A microswitch at 230 V lies flat on an earthed steel shelf, and this piece keeps the two apart. Take the switch's front fixing hole as datum, with x to the rear and y to the far side: the second hole is at x 10.3, y -22.2 mm, both for M3 screws, and the body covers x -2.8 to 13.1 and y -25 to 2.8. Where y is below -8.2 the steel runs back to a bend at x 19.3 and turns up, with its face at x 20.3; beyond that y it ends between x 5 and 9, and at y 4.8. One tag stands behind the body at x 16, y -9 to 1, and its connector drops past the shelf at x 14 to 18, y 1 to 6; the other tag leaves the far end at x 7.5. Dry air; 50,000 a year.

Nothing here needs strength, only a sure barrier under live tags, so a flat film is enough: flame-retardant polycarbonate, 0.5 mm thick, cut on a steel-rule die. The switch's own two screws hold it through 3.2 mm holes.

The outline follows the steel rather than the switch. Where the steel has a free edge near a tag, the film runs past it: 3 mm beyond the edge at y -8.2, at least 2 mm beyond the slanted one and 2 mm beyond the far end. A path from tag to steel at these edges then has to go round the film's edge. The film doesn't screen the upturned steel behind the first tag; there 4 mm of open air parts the two, which is enough for basic insulation at 230 V. At the rear the film stops where the shelf starts to bend, so it lies flat.

The far rear corner is cut back to x 11.3. This lets the first tag's connector drop past the film without touching it. All corners have 1 mm radii, and the whole piece measures 22.6 x 33.3 mm.

CAD program (CadQuery, mm):

```python
"""Insulator, with its underside at z 0. x and y are those of the whole machine: the switch's front fixing hole, the brief's datum, is at x 253.07, y 13.2."""

from math import asin, cos, sin
import cadquery as cq

CLOTH_T = 0.15
RIBBON_Z = 85.4
RIBBON_T = 0.12
CLOTH_Z = RIBBON_Z + RIBBON_T
PIN_X, PIN_Z = 264.5, 101
PIVOT_X = -137
PIVOT_Z = -2
BAR_LOW = -13
SQUEEZE = 0.2
STRIP_T = 3.2
SHUT = asin((PIN_Z + PIVOT_Z + BAR_LOW - STRIP_T + SQUEEZE - CLOTH_Z - CLOTH_T) / PIVOT_X)  # slope, in radians, of the lever that presses the switch when the machine is shut; it sets the switch's place
STEEL_T, STEEL_R = 1.9, 1
LEG_END = -62
STRIKER_X = -13.5
STRIKER_H = 7.5
BRACKET_REAR = 275.3
BRACKET_WAIST = 5
SWITCH_L = 27.8
SWITCH_H = 15.9
SWITCH_HOLE_INSET = 2.8
BUTTON_Y, BUTTON_OUT, BUTTON_FROM_END, INSULATOR_T, SWITCH_HOLE = -7, 2.8, 4.8, 0.5, 3.2
BUTTON_STROKE = 2.4
STRIKE_X = PIN_X + STRIKER_X * cos(SHUT) + (LEG_END + STRIKER_H / 2) * sin(SHUT)
SWITCH_X = STRIKE_X - BUTTON_STROKE + BUTTON_OUT
SWITCH_Y = BUTTON_Y - BUTTON_FROM_END
SWITCH_HOLES = [
    (SWITCH_X + SWITCH_HOLE_INSET, SWITCH_Y + SWITCH_L - SWITCH_HOLE_INSET),
    (SWITCH_X + SWITCH_H - SWITCH_HOLE_INSET, SWITCH_Y + SWITCH_HOLE_INSET),
]
BEND_X = BRACKET_REAR - STEEL_T - STEEL_R


def insulator_corners():
    x0, y0, x1, y1 = SWITCH_X - 0.5, SWITCH_Y - 1.5, BEND_X, SWITCH_Y + SWITCH_L + 4
    return [(x0, y0), (x1, y0), (x1, BRACKET_WAIST + 3), (x1 - 8, BRACKET_WAIST + 3), (x1 - 8, y1), (x0, y1)]


insulator = (
    cq.Workplane("XY")
    .polyline(insulator_corners())
    .close()
    .extrude(INSULATOR_T)
    .edges("|Z")
    .fillet(1)
    .faces(">Z")
    .workplane(origin=(0, 0, 0))
    .pushPoints(SWITCH_HOLES)
    .hole(SWITCH_HOLE)
)

result = insulator
```
